Each syringe head of our bioprinter hangs on a small vertical stage. Its motor, flat cable and air tube need a cover against splashes and fingers. There are two such heads a machine, 120 covers a year.

Datum: the head's middle on the carriage plate's face, heights from the beam's centre line. The stage is 34.6 wide, from x -17 to 17.6, and 30 deep up to 114. A plate on it, 41 deep, reaches 119. Each has an M2.5 thread in its right side for the cover: the stage at 82, 3 mm from the carriage plate, and the plate on it at 116.5, 8 mm from the carriage plate. The motor, 28 square, goes up to 170, and the tube's loop to 172. The carriage plate ends at 116. Above it a box stands 8 mm behind the plate's face, up to 188.

The head's middle block slides into the cover from below. It is 33 wide, its front is 62 from the plate, and its top reaches 83 when raised. It drops 52 and must come back without touching. The next heads are 39 away on either side, but one of the two syringe heads has an empty station on its left. Height is free up to 210. A stage is screwed on from behind, and comes off whole with its head and cover. The cover comes off for service, and bears no load.

Width is the tight dimension. A 33 mm block with 1 mm of air on each side needs 35 inside, and heads at 39 mm need a gap between covers. At 37 outside, 0.91 mm sheet leaves 35.2 inside and 2 mm to the neighbour.

Front, both sides and top fold from one laser-cut blank of 5052, which bends at a radius of one thickness. Back and bottom stay open. The carriage plate shuts the back only up to 116. Above that, a cover that ended at the plate's face would leave an 8 mm gap to the box, too narrow for a finger but wide enough to let splashes in behind the motor. So the top, and the sides above 117, run 7 mm further back. They clear the plate and the box by 1 mm. The front stands 64 out, which gives the block 1.1 mm there too.

It runs from 76 to 189. The raised block thus stays 7 mm inside the mouth, and the tube's loop has 16 mm over it.

Only the raised block shuts the mouth. With the head 52 down, 45 mm stands open over the block: a finger can reach in, and the rising block can crush it against the sheet's edge. So the block's designer is asked for an apron of 0.5 mm sheet on its top, 52 high, flush with its front and sides and ending 31 from the carriage plate, 1 mm before the stage. The taper round the block's top makes way for it. The cover suits the apron as it is: with the head 52 down, the apron's top is still 7 mm inside the mouth, so the cover has to come off before the block does. The 41 deep plate on the stage is in the apron's way, and the stage's designer is asked to narrow it to 30, from x -15 to 15, where it stands out beyond the stage. An apron that ended in front of that plate would leave 12 mm open on each side, enough for a finger from the empty station. Whoever lays the air tube is asked to bring its loop in by 1 mm, to clear the apron. Until all three are done, the mouth stays open to fingers, and no machine may be handed over.

Two M2.5 screws hold the right side flat against the stage. The folding error then goes to the left, where 0.6 mm is free. The screws' heads are 1.4 high, and leave 0.6 of the 2 mm to the next cover.

The part in CadQuery (millimetres):

```python
"""Deep cover."""

import cadquery as cq


def pm(half, centre=0):
    """Two places, one each side of a centre."""
    return centre - half, centre + half


CLEARANCE = {2: 2.4, 2.5: 2.9, 3: 3.4, 4: 4.5, 5: 5.5}

stage_z = (-59, 114)
z_plate_t = 5
cover_half = 18.5
cover_t = 0.91
cover_z = (76, 189)
deep_front = -64
cover_back, cover_step = 7, 117  # above the carriage plate, the top and sides run back to 1 mm from the box
screw_d, screw_length = 2.5, 5
head_cover_screws = [(-3, 82), (-8, stage_z[1] + z_plate_t / 2)]  # (y, z) on the +X side


def block(x, y, z):
    """A block between limits in x, y and z."""
    low = (min(x), min(y), min(z))
    size = (max(x) - min(x), max(y) - min(y), max(z) - min(z))
    return cq.Workplane("XY", origin=low).box(*size, centered=False)


front = deep_front

bend, top = 2 * cover_t, cover_z[1]

# front and sides, bent to an inside radius of one thickness
wall_z = (cover_z[0], top - bend - 0.3)
inside = block(pm(cover_half - cover_t), (front + cover_t, 0), wall_z).edges("|Z and <Y").fillet(cover_t)
cover = block(pm(cover_half), (front, 0), wall_z).edges("|Z and <Y").fillet(bend).cut(inside)

for sign in (-1, 1):
    side = (sign * cover_half, sign * (cover_half - cover_t))
    cover = cover.union(block(side, (front + bend + 0.6, 0), (top - 5, top)))
    cover = cover.union(block(side, (0, cover_back), (cover_step, top)))  # keeps splashes out behind the motor

# top, with its front edge bent down
lid_x = pm(cover_half - bend - 0.6)
under = (
    block(lid_x, (front + cover_t, cover_back), (top - 5, top - cover_t))
    .edges("|X and >Z and <Y")
    .fillet(cover_t)
)
lid = (
    block(lid_x, (front, cover_back), (top - 5, top))
    .edges("|X and >Z and <Y")
    .fillet(bend)
    .cut(under)
)
cover = cover.union(lid)
cover = cover.union(
    block(pm(cover_half - cover_t - 0.4), (front + bend + 1.5, cover_back), (top - cover_t, top))
)

# clearance holes for the head cover screws
holes = (
    cq.Workplane("YZ", origin=(cover_half, 0, 0))
    .pushPoints(head_cover_screws)
    .circle(CLEARANCE[screw_d] / 2)
    .extrude(-screw_length)
)

result = cover.cut(holes)
```
